- Outer shell of a drop-down oven door that holds about 40 mm of wool; 2,000 needed yearly.
- Datum: the hinge axis at the door's centreline (mm).
- Opening: jambs at ±238, hood 226 above the axis, ledge 28 below it. The columns' faces are 22 in front.
- Hinge pivots, 18 mm, enter both ends on the axis. Their squared tips sit in 3 mm plates, 27 x 72, which are welded inside the ends from 13.5 below the axis to 58.5 above and carry the door.
- Inner pan, 468 wide: its hot face is 22 behind the axis, and its lips turn forward to 15 behind. Its lower edge slopes to 14 behind and 14 below.
- Handle screws, M4, at ±122, 166 and 199 above the axis.
- The door turns 90° and must clear hood and ledge.
- The pan sees 300 °C. The cook touches the door's upper edge, so little heat may reach it through the steel.
- Steam and wet wiping.

The front has to be one clean face, so the skin is a tray folded from a single 1 mm 430 stainless sheet, laser-cut and press-braked. Its ends leave gaps of about 1 mm at the corners.

It measures 470 x 237. That leaves 3 mm to each jamb and 4 to the hood, of which the swing uses about 1. Top and end rims are 42 mm deep and lap the pan's lips for welding. The bottom rim is only 36 deep, to follow the pan's slope.

The rims would carry heat from pan to face. Slots 61 x 1.5 mm, seven in the top and two in each end, leave only 5 mm bridges between neighbours.

The pivot holes are 19 mm, so the skin doesn't bear on the pivots. The handle holes are 5.5 mm for M4, to take up the scatter of bends and welds.

The model, in FreeCAD:

```python
"""Door skin, drawn where it sits in the oven, shut.

The origin is on the floor under the oven's left front corner; x runs right, y back and z up.
The brief's datum, the hinge axis at the door's centreline, is at (296, 22, 124).
"""

import math

import FreeCAD as App
import Part
from FreeCAD import Vector

SHEET = 1
BEND = 2 * SHEET
CORNER_GAP = 0.2
WIDE_CLEAR = 5.5
BREAK_W, BREAK_L, BREAK_PITCH = 1.5, 61, 66
JAMB_L = 58
JAMB_R = 534
MID_X = (JAMB_L + JAMB_R) / 2
DOOR_W, DOOR_BOTTOM, DOOR_TOP = 470, 109, 346
DOOR_L, DOOR_R = MID_X - DOOR_W / 2, MID_X + DOOR_W / 2
DOOR_T = 44
DOOR_HEEL = 36
BAR_Z = 338
HANDLE_L = 274
PAD_HOLES = [(15, -48), (15, -15)]
HANDLE_SCREWS = [(MID_X + s * (HANDLE_L / 2 - x), BAR_Z + z) for s in (-1, 1) for x, z in PAD_HOLES]
PIVOT_Y, PIVOT_Z, PIVOT_D = 22, 124, 18


def folded(length, low, high, low_leg, high_leg):
    """A folded strip: a web from low to high, with a leg bent up at each end."""

    def line(a, b):
        return Part.LineSegment(Vector(*a), Vector(*b)).toShape()

    def arc(a, mid, b):
        return Part.Arc(Vector(*a), Vector(*mid), Vector(*b)).toShape()

    # how far the middle of each bend lies in from the outer faces
    outer = BEND - BEND * math.sqrt(0.5)
    inner = BEND - SHEET * math.sqrt(0.5)
    profile = Part.Wire([
        line((low, low_leg), (low, BEND)),
        arc((low, BEND), (low + outer, outer), (low + BEND, 0)),
        line((low + BEND, 0), (high - BEND, 0)),
        arc((high - BEND, 0), (high - outer, outer), (high, BEND)),
        line((high, BEND), (high, high_leg)),
        line((high, high_leg), (high - SHEET, high_leg)),
        line((high - SHEET, high_leg), (high - SHEET, BEND)),
        arc((high - SHEET, BEND), (high - inner, inner), (high - BEND, SHEET)),
        line((high - BEND, SHEET), (low + BEND, SHEET)),
        arc((low + BEND, SHEET), (low + inner, inner), (low + SHEET, BEND)),
        line((low + SHEET, BEND), (low + SHEET, low_leg)),
        line((low + SHEET, low_leg), (low, low_leg)),
    ])
    return Part.Face(profile).extrude(Vector(0, 0, length))


rim, inset = DOOR_T - BEND, SHEET + CORNER_GAP
height = DOOR_TOP - DOOR_BOTTOM

sides = folded(height - 2 * BEND, DOOR_L, DOOR_R, rim, rim)
sides.translate(Vector(0, 0, DOOR_BOTTOM + BEND))
ends = [  # the ends close the corners
    Part.makeBox(SHEET, rim - BEND, height - 2 * inset, Vector(x, BEND, DOOR_BOTTOM + inset))
    for x in (DOOR_L, DOOR_R - SHEET)
]
end_bottom = DOOR_BOTTOM + inset
heel = Part.Face(Part.makePolygon([
    Vector(DOOR_L, DOOR_HEEL, end_bottom),
    Vector(DOOR_L, rim, end_bottom),
    Vector(DOOR_L, rim, end_bottom + rim - DOOR_HEEL),
    Vector(DOOR_L, DOOR_HEEL, end_bottom),
])).extrude(Vector(DOOR_W, 0, 0))
sides = sides.multiFuse(ends).cut(heel)

# the bottom and top legs, with the strip's length laid along x
front = folded(DOOR_W - 2 * BEND, DOOR_BOTTOM, DOOR_TOP, DOOR_HEEL, rim)
front.rotate(Vector(0, 0, 0), Vector(0, 1, 0), -90)
front.translate(Vector(DOOR_R - BEND, 0, 0))
skin = sides.fuse(front).removeSplitter()

pivots = Part.makeCylinder(
    (PIVOT_D + 1) / 2, DOOR_W, Vector(DOOR_L, PIVOT_Y, PIVOT_Z), Vector(1, 0, 0)
)
screws = [
    Part.makeCylinder(WIDE_CLEAR / 2, 2 * BEND, Vector(x, -BEND, z), Vector(0, 1, 0))
    for x, z in HANDLE_SCREWS
]

# rows of slots in the top and the ends, between which only short bridges carry heat
top_breaks = [
    Part.makeBox(
        BREAK_L,
        BREAK_W,
        2 * BEND,
        Vector(MID_X + i * BREAK_PITCH - BREAK_L / 2, (DOOR_T - BREAK_W) / 2, DOOR_TOP - BEND),
    )
    for i in range(-3, 4)
]
end_breaks = [
    Part.makeBox(
        DOOR_W,
        BREAK_W,
        BREAK_L,
        Vector(
            DOOR_L,
            (DOOR_T - BREAK_W) / 2,
            DOOR_TOP - 5 - BREAK_PITCH + s * BREAK_PITCH / 2 - BREAK_L / 2,
        ),
    )
    for s in (-1, 1)
]

result = skin.cut([pivots] + screws + top_breaks + end_breaks).removeSplitter()
Part.show(result)
```
